Four bushes guide the floating half of a magnet gripper, which yields by 25 mm when it meets a casting. Depths count down from the top of the plate that holds them.

- The plate is 20 mm thick, with a 28 mm bore for each bush, open below.
- Each rod is 19.8 mm across. Its 24 mm shoulder hangs at a depth of 115 and must be stopped after 25 mm of lift.
- A coil spring, 26 mm inside and 32 outside, surrounds the rod and pushes up against the bush at a depth of 28.
- A casting may push 155 mm off the gripper's middle. The rods must still slide, at a friction of 0.15.
- Dust and scale, three shifts.
- 4,000 a year.

An off-centre push presses the rods against both ends of their bushes. The share lost to friction is 2 × 0.15 × 155 / length. A bush only as long as the plate, 20 mm, would give 2.3 and jam. At 90 mm it is 0.52: half the push is lost, and the rods still slide.

That length fits inside the spring. The sleeve is 25 mm across, which leaves 0.5 mm to the coils and a wall of 2.5 round the 20 mm bore. Its lower end, at a depth of 90, also stops the rod's shoulder after 25 mm.

A collar of 38 mm, 8 thick, seats under the plate and takes the spring. Above it 28.05 mm is pressed into the plate.

Phosphor bronze runs on steel at 0.15 only while it is greased. Dry, the friction can reach 0.35 and the share 1.2, and the rods jam. In dust and scale they must therefore be wiped and greased regularly. The whole bore is turned in one chucking, so it is straight from end to end until the bush is pressed in. That closes its top 20 mm by about 0.03, which the rod's play of 0.2 takes up.

CAD program (CadQuery, mm):

```python
"""Guide bush."""

import cadquery as cq

TOP_PLATE = (330, 230, 20)
ROD_D = 20
BUSH_D = 28
BUSH_COLLAR = 8
BUSH_LONG, BUSH_SLEEVE = 90, 25  # inside the spring; a push 155 off the gripper's middle loses half to friction

EDGE = 0.5

result = (
    cq.Workplane("XY", origin=(0, 0, -BUSH_LONG))
    .circle(BUSH_SLEEVE / 2)
    .extrude(BUSH_LONG - TOP_PLATE[2] - BUSH_COLLAR)
    .faces(">Z")
    .workplane()
    .circle(38 / 2)
    .extrude(BUSH_COLLAR)
    .faces(">Z")
    .workplane()
    .circle((BUSH_D + 0.05) / 2)
    .extrude(TOP_PLATE[2])
    .faces(">Z")
    .workplane()
    .hole(ROD_D)
    # both ends chamfered, outside and in the bore
    .faces("<Z or >Z")
    .edges()
    .chamfer(EDGE)
)
```
